The rim of this part is the weir of a floating oil skimmer: the surface layer spills over it from all sides and drains through the bottom. A pump draws 2 to 7.6 L/min, and at full flow the layer over the rim may be 7 mm deep at most.

Datum is the top shoulder of an upright stainless 304 drain tube. The shoulder is 16 mm across, and a 14.4 mm spigot rises 1.2 mm above it. The part sits on the shoulder and is joined watertight and for good. At its lowest setting it also comes to rest on a flat hub face level with the shoulder, which has a 16.15 mm hole for the tube.

Floats stand around it, so stay within 100 mm diameter, and keep the rim within 30 mm of the shoulder. Users grip it to set the height, with up to 50 N. Liquid: coolant or oily wash water, 60 °C. Make 300 a year.

Flow over a round rim follows Q = 1.83 × length × depth^1.5 in metres. A 50.8 mm mouth gives 160 mm of rim and a 5.7 mm layer at 7.6 L/min. At 30 mm the layer would be 8 mm, over the limit; a much wider rim would be harder to keep level.

The cup is 304, to weld to the tube, and is spun from 1.2 mm sheet, as thick as the spigot is long. Its form is a half ball with the bottom cut flat. The wall therefore stands upright at the rim, there is no undercut, and the rim can be trimmed level on the mandrel. It stands 24.4 mm above the shoulder.

Trimming leaves the rim's inner and outer edges square and sharp, where users grip the cup with up to 50 N and could cut a hand. Both are therefore deburred and broken by 0.3 mm, which leaves a level land 0.6 mm wide at the rim's full height.

The flat is 21 mm across outside. It covers the tube's shoulder and lands on the hub around the 16.15 mm hole. The 14.7 mm centre hole takes the spigot with 0.3 mm of play, and the weld is made from inside the cup.

The model, in build123d:

```python
"""Weir cup, upright; the origin is at the centre of the rim, 24.4 mm above the tube's shoulder."""

from math import sqrt
from build123d import *

SEAM_R = 1.2
WELD_PLAY = 0.3  # of a spigot in its hole
CUP_BORE, CUP_T = 50.8, 1.2
CUP_FLAT_D = 21
SPIGOT_D = 14.4
EDGE_BREAK = 0.3  # of the rim, which users grip
CUP_D = CUP_BORE + 2 * CUP_T
CUP_DEPTH = sqrt(CUP_D**2 - CUP_FLAT_D**2) / 2


def bowl_section(d, depth, wall, lip_d=0, inset=0):
    """Half section of a solid bowl under its rim at y = 0, taken so far inside its outer face."""
    with BuildSketch() as section:
        Circle(d / 2 - inset)
        if lip_d:
            with Locations((0, inset - wall)):
                Rectangle(lip_d / 2, d, align=Align.MIN)
            fillet(section.vertices().sort_by_distance((d / 2 - inset, 0))[0], SEAM_R + inset)
        Rectangle(d, depth - inset, align=(Align.MIN, Align.MAX), mode=Mode.INTERSECT)
    return section.sketch


def bowl(d, depth, wall, hole=0, lip_d=0, edge_break=0):
    """Spun half ball, open upward; it has a flat bottom if it is less deep than its radius."""
    outside, inside = (bowl_section(d, depth, wall, lip_d, inset) for inset in (0, wall))
    with BuildPart() as shell:
        with BuildSketch(Plane.XZ):
            add(outside)
            add(inside, mode=Mode.SUBTRACT)
        revolve(axis=Axis.Z)
        if hole:
            Hole(hole / 2)
        if edge_break:
            chamfer(shell.faces().sort_by(Axis.Z)[-1].edges(), edge_break)  # the rim, inside and outside
    return shell.part


WEIR_CUP = dict(d=CUP_D, depth=CUP_DEPTH, wall=CUP_T, hole=SPIGOT_D + WELD_PLAY, edge_break=EDGE_BREAK)

result = bowl(**WEIR_CUP)
```
